This jaw climbs an M8 bolt to clamp two cores outdoors. Take the bolt axis and jaw face as datum, z toward the upper jaw.

- Two contact blades, 2.5 mm thick at x=±9.5, reach z=−11 and push down with 4.5 kN each.
- An M8 flange nut (flange 17.9 mm, 8 mm high) pulls up and must not turn at 15 Nm. The bolt ends at z=−27.1 when open. Keep 3 mm of plastic between nut and blades.
- A seal fills R8 troughs, 3 mm deep, at y=12.8 and −12.5, and a 1 mm deck between.
- The upper jaw's legs stand 30.6 to 31.2 mm apart; their slots, 17 mm wide about y=−12.5, end in 3.4 mm wide notches at y=−9.5 that hold this jaw at z=−5 when open.
- Its guides, 13.4 x 11.6 mm outside, 11 mm bore, dip 3.5 mm below the face.
- Its wall stands at y=−21.5; this jaw's underside tilts 18° toward it.

Make 500,000 a year, without side slides.

The nut seat comes first. At z=−16.5 it leaves 5.5 mm of nylon below the blades, and the nut ends at −24.5, so the bolt fills it with 2.6 mm to spare. The nut is moulded in, which stops it turning.

The blades' middles lie just outside the nut's flange, so the boss starts as an oval root, 25.4 x 21.6 mm, that spreads the load. PA6-GF30 carries it and insulates.

A drafted tube, 10.6 mm at the face and 11 mm tall, shrouds the bolt and runs in the guides with about 0.25 mm of play a side. It stands in a 13.8 x 13.6 mm well that takes the guides.

From 1.5 mm below the face the tap side leans in by 18° to clear the wall. Lugs 33 mm over, chamfered on top, snap past the legs with about 0.9 mm of spring a side. The mould parts under them. Pockets between the blades thin the section.

The part in build123d (millimetres):

```python
"""Lower body."""

from math import radians, tan
from build123d import *

MAIN_Y, TAP_Y = 12, -12.5  # cable axes, from the bolt
GROOVE_Y = 12.8  # middle of the main groove: thick cores rest against the upper jaw's guides, and so lie further out
DRAFT = 0.6
DECK = 1  # the seal's web lies this deep in the face
TROUGH_R, TROUGH_DEPTH = 8, 3
ROCK = 18
BLADE_T, BLADE_X = 2.5, 9.5
LOWER_BLADE = (1.2, (11, 7.5, 4), 4.9)
BRIDGE_L, BACK_L, SHOULDER_Y, BLADE_R = 4, 6, 11.5, 2
TOOTH_H, HAUNCH, TOOTH_LAND, TOOTH_R = 3.2, 2.5, 0.4, 0.5  # the bridge joins the teeth under the cables' insulation
FLANK_ANGLE, GULLET_ANGLE = 28, 18
MAIN_TEETH = (MAIN_Y, 2.8, 3)  # place, pitch and height, for conductors of 4.7 to 12
TAP_TEETH = (TAP_Y, 2.4, 3.6)  # for conductors of 3.8 to 6
KEY_D = 3  # the nylon runs through this hole
PAD_X = 9.9
PAD_W = 9.8
WEB_W = 18
WINDOW_L = 13.8
LOWER_L, LOWER_TAP_SIDE, LOWER_MAIN_SIDE = 30, 20, 21.5
LOWER_CREASE, LOWER_H, LOWER_CHAMFER = 7, 12.3, 2.1
RELIEF_FROM = 1.5  # below this the tap side leans in, to clear the wall as the jaws rock
TUBE_D, TUBE_H, BORE_D = 10.6, 11, 8.3
BOSS_D, BOSS_DEPTH = 19, 27
LUG_SPAN, LUG_Y, LUG_W, LUG_H, LUG_DEPTH = 33, -9.5, 3, 2.5, 5  # the lugs stand 3 nearer the bolt than the slots' middle
POCKET_L, MAIN_POCKET, TAP_POCKET = 10.5, (13.7, 9.4), (-12.3, 7.4)  # place and width
NOSE_W, NOSE_DEPTH = 1.5, 0.3
POCKET_DEPTH, WELL_W, WELL_DEPTH = 8.5, 13.6, 11
CORING_X, CORING_Y, CORING_L, CORING_W, CORING_TIP, CORING_DEPTH = 9.3, 19.5, 4.2, 5.4, 1.6, 8
NUT_SEAT, BOSS_BORE, ROOT_L, ROOT_W, ROOT_H = 16.5, 11, 25.4, 21.6, 9
UPPER_L = 30.6
AF = 13
NUT_H = 8
BEARING_D = 17.9
BEARING_T = 1.2
STATIONS = [Pos(-BLADE_X, 0), Pos(BLADE_X, 0)]
PADS = [Pos(-PAD_X, 0), Pos(PAD_X, 0)]
NUT_PLACE = Pos(0, 0, -NUT_SEAT) * Rot(180, 0, 0)
STANDING = (Align.CENTER, Align.CENTER, Align.MIN)


def lean(height, angle=DRAFT):
    return height * tan(radians(angle))


def hexagon(across_flats):
    return RegularPolygon(across_flats / 2, 6, major_radius=False)


def teeth(y, pitch, tip):
    """Corners (y, z, radius) of a pair of teeth before its gullet is cut, from the bridge outward."""
    top = (pitch + TOOTH_LAND) / 2
    return [(y - top - lean(HAUNCH, FLANK_ANGLE), tip - HAUNCH, BLADE_R), (y - top, tip, TOOTH_R),
            (y + top, tip, TOOTH_R), (y + top + lean(TOOTH_H, FLANK_ANGLE), tip - TOOTH_H, BLADE_R)]


def gullet(y, pitch, tip):
    """The V between two teeth. They straddle the conductor, which wedges in it: that centres it and ends the bite."""
    depth = (pitch - TOOTH_LAND) / 2 / lean(1, GULLET_ANGLE)
    half = lean(depth + TOOTH_H, GULLET_ANGLE)
    return [(y, tip - depth, TOOTH_R), (y + half, tip + TOOTH_H, BLADE_T / 2), (y - half, tip + TOOTH_H, BLADE_T / 2)]


def blade_outline(bridge, depths, _):
    def half(y, pitch, tip):
        row = teeth(abs(y), pitch, tip)
        back = [(at, -depth, BLADE_R) for at, depth in zip((BACK_L / 2, SHOULDER_Y, row[-1][0]), depths)]
        return [(BRIDGE_L / 2, bridge, BLADE_R), *row, *back[::-1]]
    return half(*MAIN_TEETH)[::-1] + [(-y, z, radius) for y, z, radius in half(*TAP_TEETH)]


def rounded(corners):
    with BuildSketch(mode=Mode.PRIVATE) as shape:
        Polygon(*[c[:2] for c in corners], align=None)
        for y, z, radius in corners:
            fillet(shape.vertices().sort_by_distance((y, z, 0))[0], radius)
    return shape.sketch


def make_blade(sizes):
    with BuildPart() as blade:
        with BuildSketch(Plane.YZ):
            add(rounded(blade_outline(*sizes)))
            add([rounded(gullet(*row)) for row in (MAIN_TEETH, TAP_TEETH)], mode=Mode.SUBTRACT)
            with Locations((0, -sizes[-1])):
                Circle(KEY_D / 2, mode=Mode.SUBTRACT)
        extrude(amount=BLADE_T / 2, both=True)
    return blade.part


def seal_bed(length=UPPER_L):
    """The room in a jaw's face that takes the seal: two cable troughs and the deck between them."""
    with BuildPart() as bed:
        with BuildSketch(Plane.YZ):
            with Locations((GROOVE_Y, TROUGH_R - TROUGH_DEPTH), (TAP_Y, TROUGH_R - TROUGH_DEPTH)):
                Circle(TROUGH_R)
            Rectangle(2 * MAIN_Y, 2 * DECK)
            split(bisect_by=Plane.XZ)
        extrude(amount=length / 2, both=True)
    return bed.part


def flanged_hexagon(height):
    with BuildPart() as blank:
        Cylinder(AF / 2 + 1.1, height, align=STANDING)
        chamfer(blank.edges().filter_by(GeomType.CIRCLE), 1.2)
        with BuildSketch():
            hexagon(AF)
        extrude(amount=height, mode=Mode.INTERSECT)
        Cylinder(BEARING_D / 2, BEARING_T, align=STANDING)
        with Locations((0, 0, BEARING_T)):
            Cone(BEARING_D / 2, AF / 2 - 0.5, BEARING_T, align=STANDING)
    return blank.part


underside = Plane.XY.offset(-LOWER_H)
width, from_tap_side = LOWER_TAP_SIDE + LOWER_MAIN_SIDE, (Align.CENTER, Align.MIN)
with BuildPart() as body:
    with BuildSketch(Plane.XY.offset(-LUG_DEPTH)) as plan, Locations((0, -LOWER_TAP_SIDE)):
        Rectangle(LOWER_L, width, align=from_tap_side)
    extrude(amount=LUG_DEPTH, taper=DRAFT)
    extrude(plan.sketch, LUG_DEPTH - LOWER_CREASE, taper=DRAFT)
    with BuildSketch(underside, mode=Mode.PRIVATE) as sole, Locations((0, -LOWER_TAP_SIDE)):
        Rectangle(LOWER_L - 2 * LOWER_CHAMFER, width - 0.4, align=from_tap_side)
    loft([body.faces().sort_by(Axis.Z)[0], sole.sketch])
    split(bisect_by=Plane((0, -LOWER_TAP_SIDE, -RELIEF_FROM), z_dir=(0, 1, lean(1, ROCK))))
    # lugs that ride in the legs' slots, with a lead-in
    with BuildSketch(Plane.XZ.offset(-LUG_Y)) as lugs, Locations((0, -LUG_DEPTH)):
        Trapezoid(LUG_SPAN, LUG_H, 88, align=from_tap_side)
        chamfer(lugs.vertices().group_by(Axis.Y)[-1], 1.1)
    extrude(amount=LUG_W / 2, both=True)
    add(seal_bed(LUG_SPAN), mode=Mode.SUBTRACT)
    # noses that back the main pads
    with BuildSketch(Plane.XY.offset(-NOSE_DEPTH)), Locations(PADS), Locations((0, MAIN_Y + PAD_W / 2)):
        Rectangle(NOSE_W, NOSE_W, align=from_tap_side)
    extrude(amount=-TROUGH_DEPTH)
    # pockets between the blades, the main one with a tapered rib
    with BuildSketch():
        for y, pocket_w in MAIN_POCKET, TAP_POCKET:
            with Locations((0, y)):
                RectangleRounded(POCKET_L, pocket_w, 2.2)
    extrude(amount=-POCKET_DEPTH, taper=1, mode=Mode.SUBTRACT)
    with Locations((0, WEB_W / 2 + 0.2, -POCKET_DEPTH)):
        Cone(1.5, 0.6, POCKET_DEPTH - TROUGH_DEPTH, align=STANDING)
    # tube that shrouds the bolt, standing in a well that clears the upper body's guides
    with BuildSketch():
        RectangleRounded(WINDOW_L, WELL_W, 1)
    extrude(amount=-WELL_DEPTH, taper=1, mode=Mode.SUBTRACT)
    with Locations((0, 0, -WELL_DEPTH)):
        Cone(TUBE_D / 2 + lean(WELL_DEPTH), TUBE_D / 2 - lean(TUBE_H), WELL_DEPTH + TUBE_H, align=STANDING)
    chamfer(body.faces().sort_by(Axis.Z)[-1].edges(), 0.3)
    # coring of the main side's corners, clear of the blades
    for x in -CORING_X, CORING_X:
        for z, coring_w in (0, CORING_W), (CORING_DEPTH, CORING_TIP):
            with BuildSketch(underside.offset(z)), Locations((x, CORING_Y - lean(z) - coring_w / 2)):
                RectangleRounded(CORING_L - 2 * lean(z), coring_w, 0.6)
        loft(mode=Mode.SUBTRACT)
    # nut boss; its root spreads the nut's push under the blades
    with BuildSketch(underside):
        Ellipse(ROOT_L / 2, ROOT_W / 2)
    with BuildSketch(underside.offset(-ROOT_H)) as boss:
        Circle(BOSS_D / 2 + 0.1)
    loft()
    extrude(boss.sketch, LOWER_H + ROOT_H - BOSS_DEPTH, taper=1)
    # rooms of the nut, the bolt and the blades
    add(NUT_PLACE * flanged_hexagon(NUT_H), mode=Mode.SUBTRACT)
    with BuildSketch(Plane.XY.offset(-BOSS_DEPTH)):
        Circle(BOSS_BORE / 2)
    extrude(amount=BOSS_DEPTH - NUT_SEAT - NUT_H, taper=1, mode=Mode.SUBTRACT)
    with BuildSketch(Plane.XY.offset(-NUT_SEAT)):
        Circle(BORE_D / 2)
    extrude(amount=NUT_SEAT + TUBE_H, taper=-0.5, mode=Mode.SUBTRACT)
    with Locations(STATIONS):
        add(make_blade(LOWER_BLADE), mode=Mode.SUBTRACT)

result = body.part
```
